The upper flanks of a tracked robot's hull need a replaceable outer skin against stones and branches. Distances here run forward from the rear edge of the hull's side wall, and heights from the ground. The flat wall ends at a level rim 390 mm high. From 754 mm forward it slopes down at 32 degrees to the nose.

The track hides the wall below a line from 335 mm high at the front sprocket to 284 mm at the rear wheel, whose axle is 131 mm forward. A round bearing carrier, 138 mm across, stands out from the wall at 873 mm forward and 218 mm high. M8 threads wait at (22, 322), (51, 365), (297, 365), (542, 365) and (782, 345). The deck overhangs the wall by 3 mm, and the skin should stay under it. We need 200 a year, half of them for each side.

A flat plate of 2 mm S355 stays within the 3 mm overhang and resists dents better than mild steel. It weighs 1.5 kg, and every further millimetre would add 0.75 kg a side. Laser cutting suits the long outline with its slopes, and since the plate is flat, the same blank turned over fits the other side.

The top edge follows the rim and the front edge follows the slope. At the front the lower edge runs level at 290 mm, which passes 3 mm over the bearing carrier. Behind the carrier it falls to 258 mm at the rear, which keeps it at least about 20 mm below the top of the track as far as the rear wheel's axle. Behind that wheel a low corner of the wall stays bare.

The five holes are 9 mm, which gives M8 screws half a millimetre all round to take up the welded wall's errors. The sharp front tip has a 2 mm radius.

The part in OpenSCAD (millimetres):

```openscad
// Side plate.
//
// Drawn flat: the robot's y runs rearward along the sketch's x, with the wall's rear edge at 397,
// and the robot's z, the height from the ground, runs along the sketch's y.

$fn = 96;

NOSE_Y = -556;  // over the nose and rear plates
REAR_Y = 400;
DECK_Z = 395;
SHEET = 2;
WALL = 3;
PLATE = 4;
GASKET = 2;
NOSE_HIGH = 268;  // upper corner of the tub's upright nose
GLACIS_ANGLE = 32;
SIDE_PLATE_LOW = 258;  // the plate keeps clear of the running gear
SIDE_PLATE_STEP = [-410, 290];
SIDE_SCREWS = [[-385, 345], [-145, 365], [100, 365], [346, 365], [375, 322]];  // y, z
CLEAR_M8 = 9;  // clearance hole
TUB_FRONT = NOSE_Y + PLATE;
TUB_REAR = REAR_Y - WALL;
RIM_Z = DECK_Z - WALL - GASKET;
GLACIS_L = (RIM_Z - NOSE_HIGH) / sin(GLACIS_ANGLE);
BROW_Y = TUB_FRONT + GLACIS_L * cos(GLACIS_ANGLE);

step_z = SIDE_PLATE_STEP[1];
tip = [TUB_FRONT + (step_z - NOSE_HIGH) / tan(GLACIS_ANGLE), step_z];
tip_r = 2;
eps = 0.01;

// Round holes through the sheet.
module holes(d, spots) {
    for (spot = spots)
        translate([spot[0], spot[1], -eps])
            cylinder(d = d, h = SHEET + 2 * eps);
}

module outline() {
    // front, with its rounded tip tangent to the glacis and the lower edge
    hull() {
        translate(tip + [tip_r / tan(GLACIS_ANGLE / 2), tip_r])
            circle(tip_r);
        polygon([[BROW_Y, RIM_Z], SIDE_PLATE_STEP, [TUB_REAR, RIM_Z]]);
    }
    // rear, whose lower edge slopes down from the step
    polygon([
        [BROW_Y, RIM_Z],
        SIDE_PLATE_STEP,
        [TUB_REAR, SIDE_PLATE_LOW],
        [TUB_REAR, RIM_Z]
    ]);
}

difference() {
    linear_extrude(SHEET) outline();
    holes(CLEAR_M8, SIDE_SCREWS);
}
```
